Both ends of an extruded vacuum box are closed by flat covers, and each joint needs a seal against up to 75 kPa of vacuum, and at one end also against 6 bar in an air passage; that makes 1,800 a year. The end face is 120 x 45 mm, with outer walls only 1.6 mm thick. From the middle of its top edge, M3 screws pass at 40 mm down (in the middle and 55 mm to each side), at 5 mm down in the middle, and at 9 mm down 55 mm to each side. An air passage of up to 16 mm lies 14 mm to one side and 19 mm down, and at one end the M5 hole for a vacuum sensor's stud, which ends inside the cover, opens 36 mm to the other side and 24 mm down. Seen from outside, the two ends are mirror images.

A seal that followed the 1.6 mm walls would be too limp to place, so the gasket is a full sheet with the box's own outline, 120 x 45 mm. Wall, bosses and webs press into it wherever they are, and the six screw holes of 3.4 mm locate it.

The two ends mirror each other, which would call for two gaskets. Instead the 16 mm passage and the 5 mm stud hole are each cut on both sides of the middle. The spare holes open only between the vacuum chamber and a closed part of the cover, so they leak nothing outside. One gasket then fits both ends and either way round, and can't be put in wrongly.

It is EPDM sheet, 1.5 mm thick, squeezed to 1.2 mm: enough to take up the sawn end's unevenness. Its hold against the 6 bar round the passage is to be tested. A flat outline with round holes suits a simple cutting die, and 1,800 a year pay for one.

The part in build123d (millimetres):

```python
"""Head gasket."""

from functools import cache
from build123d import *

CLEAR = {2.5: 2.9, 3: 3.4, 4: 4.5, 5: 5.5, 6: 6.6, 8: 9, 10: 11}
HEAD_W = 120
HEAD_H = 45
HEAD_CORNER = 2
COVER_M = 3
COVER_SCREW_IN = 5
GASKET_T = 1.5
PORT_Y = 14
EJECTOR_D = 16
EJECTOR_Z = -19
SWITCH_M = 5
SWITCH_Y = 36
SWITCH_Z = -24
COVER_KEY = 4  # two screws stand so much lower, and a cover fits one way up only
DOWN = (Align.CENTER, Align.CENTER, Align.MAX)


def drill(places, d, depth):
    with Locations(*places):
        Cylinder(d / 2, depth, align=DOWN, mode=Mode.SUBTRACT)


def cover_holes():
    """Across and up, from the middle of a head's top."""
    across, top, bottom = HEAD_W / 2 - COVER_SCREW_IN, -COVER_SCREW_IN, COVER_SCREW_IN - HEAD_H
    return [Pos(k * across, z) for k in (-1, 0, 1) for z in (bottom, top - abs(k) * COVER_KEY)]


HANG = (Align.CENTER, Align.MAX)


def head_outline():
    with BuildSketch() as outline:
        RectangleRounded(HEAD_W, HEAD_H, HEAD_CORNER, align=HANG)
    return outline.sketch


@cache
def make_head_gasket():
    """Its holes stand in pairs, so that it fits either way round."""
    with BuildPart() as gasket:
        extrude(head_outline(), amount=GASKET_T)
        drill([Pos(0, 0, GASKET_T) * at for at in cover_holes()], CLEAR[COVER_M], GASKET_T)
        drill([Pos(side * PORT_Y, EJECTOR_Z, GASKET_T) for side in (-1, 1)], EJECTOR_D, GASKET_T)
        drill([Pos(side * SWITCH_Y, SWITCH_Z, GASKET_T) for side in (-1, 1)], SWITCH_M, GASKET_T)
    return gasket.part


result = make_head_gasket()
```
